Under a cryogenic probe station, a vacuum box joins the cold head's neck to two jacketed nitrogen lines. Datum: neck axis at its lower end; x right, y back, z up. Neck, jackets and cover are 304, the relief valve is 316.

- Neck: 44.94 mm outside, 22 mm passage. A 3 mm dowel at (-23, 19) sets the angle.
- Jackets: ends 24.44 outside, 22 inside, 147.7 long, running to +x from x 19, at y -7.5 and 52.5, z -15. Their far ends may stray 2 mm.
- Relief valve: M10 × 1, seated at x -28, y 0, z -15.
- Removable cover at z -36: O-ring 95 × 1.5; M3 at (0, -51), (0, 79), and x ±25 with y -30, 14, 58.

Nitrogen tubes inside reach x -15.9 and y -41.5. Electrics begin at z -50 and y 86.5. Neck and jacket joints are permanent and hold 1e-4 mbar. 60 a year.

The box is a vacuum junction with five openings, so I mill it from one block of 304: there are no seams of its own to leak. Neck and jackets are 304 too and grow with it in the vacuum furnace, where they are brazed in.

It measures 56 × 136 × 39 mm. The walls are 10 mm thick because of the jackets' seats. A seat is 9 mm deep with a 0.06 mm braze gap, so a jacket can lean by 0.06 / 9 × 148 = 1 mm at its far end. A 3 mm seat would allow 3 mm, more than the 2 mm permitted.

The cavity, 36 × 116 mm, clears the nitrogen tubes by 2 mm. It is open below, so their joints can be reached with the cover off. The cover's groove is 1.15 mm deep and squeezes the cord by 23%.

The roof is 5 mm. The neck sits 3 mm deep in it, on a 2 mm ledge round a 26 mm passage.

The model, in CadQuery:

```python
"""Transfer box. Carries the vacuum from the neck to both jackets; its top is z = 0."""

import cadquery as cq

PITCH = {2: 0.4, 2.5: 0.45, 3: 0.5, 4: 0.7, 5: 0.8, 6: 1, 8: 1.25}
DOWEL_TIGHT = 2.98
THIN_CORD, THICK_CORD = 1.5, 2.62
GLAND = {THIN_CORD: (2.1, 1.15), THICK_CORD: (3.6, 2.05)}  # width and depth of a face seal's groove
NECK_D = 45
NECK_Z = -36
BOX_W, BOX_FRONT, BOX_BACK, BOX_TOP_Z, BOX_H, BOX_WALL, BOX_ROOF, BOX_R, BOX_PASSAGE = 56, -54, 82, -33, 39, 10, 5, 16.5, 26
BOX_DOWEL_AT = (-23, 19)
BOX_DOWEL_IN = 5
COVER_LAND = 1.2
COVER_SCREW_IN = 3
COVER_SCREW_PITCH = 44
LINE_Y, LINE_Z = (-7.5, 52.5), -51  # nitrogen inlet and exhaust
JACKET_BORE = 22
JACKET_SEAT = 24.5
JACKET_LAP = 9
RELIEF_THREAD = (10, 1)
SIDES = (-1, 1)

BOX_MID = (BOX_FRONT + BOX_BACK) / 2
COVER_SCREWS = [(0, BOX_FRONT + COVER_SCREW_IN), (0, BOX_BACK - COVER_SCREW_IN),
                *((side * (BOX_W / 2 - COVER_SCREW_IN), BOX_MID + k * COVER_SCREW_PITCH) for side in SIDES for k in (-1, 0, 1))]


def box_block(less, height):
    """The box's outline, drawn in by less and raised from the rim."""
    return (
        cq.Workplane("XY", origin=(0, BOX_MID, -BOX_H))
        .rect(BOX_W - 2 * less, BOX_BACK - BOX_FRONT - 2 * less)
        .extrude(height)
        .edges("|Z")
        .fillet(BOX_R - less)
    )


width, depth = GLAND[THIN_CORD]
groove = box_block(BOX_WALL - COVER_LAND - width, depth).cut(box_block(BOX_WALL - COVER_LAND, depth))

top = cq.Workplane("XY")
rim = cq.Workplane("XY", origin=(0, 0, -BOX_H))
jacket_side = cq.Workplane("YZ", origin=(BOX_W / 2, 0, 0))
relief_side = cq.Workplane("YZ", origin=(-BOX_W / 2, 0, 0))
line_z = LINE_Z - BOX_TOP_Z
mouths = [(y, line_z) for y in LINE_Y]

box = box_block(0, BOX_H).cut(box_block(BOX_WALL, BOX_H - BOX_ROOF)).cut(groove)

# Blind threads, drilled three pitches deeper
box = box.copyWorkplane(rim).pushPoints(COVER_SCREWS).circle(3 / 2).cutBlind(6)
box = box.copyWorkplane(rim).pushPoints(COVER_SCREWS).circle((3 - PITCH[3]) / 2).cutBlind(6 + 3 * PITCH[3])

box = box.copyWorkplane(top).circle(NECK_D / 2).cutBlind(NECK_Z - BOX_TOP_Z)
box = box.copyWorkplane(top).circle(BOX_PASSAGE / 2).cutBlind(-BOX_ROOF)
box = box.copyWorkplane(top).pushPoints([BOX_DOWEL_AT]).circle(DOWEL_TIGHT / 2).cutBlind(-BOX_DOWEL_IN)

# these seats hold the lines square in the furnace
box = box.copyWorkplane(jacket_side).pushPoints(mouths).circle(JACKET_SEAT / 2).cutBlind(-JACKET_LAP)
box = box.copyWorkplane(jacket_side).pushPoints(mouths).circle(JACKET_BORE / 2).cutBlind(-BOX_WALL)
box = box.copyWorkplane(relief_side).pushPoints([(0, line_z)]).circle(RELIEF_THREAD[0] / 2).cutBlind(BOX_WALL)  # M10 x 1

result = box
```
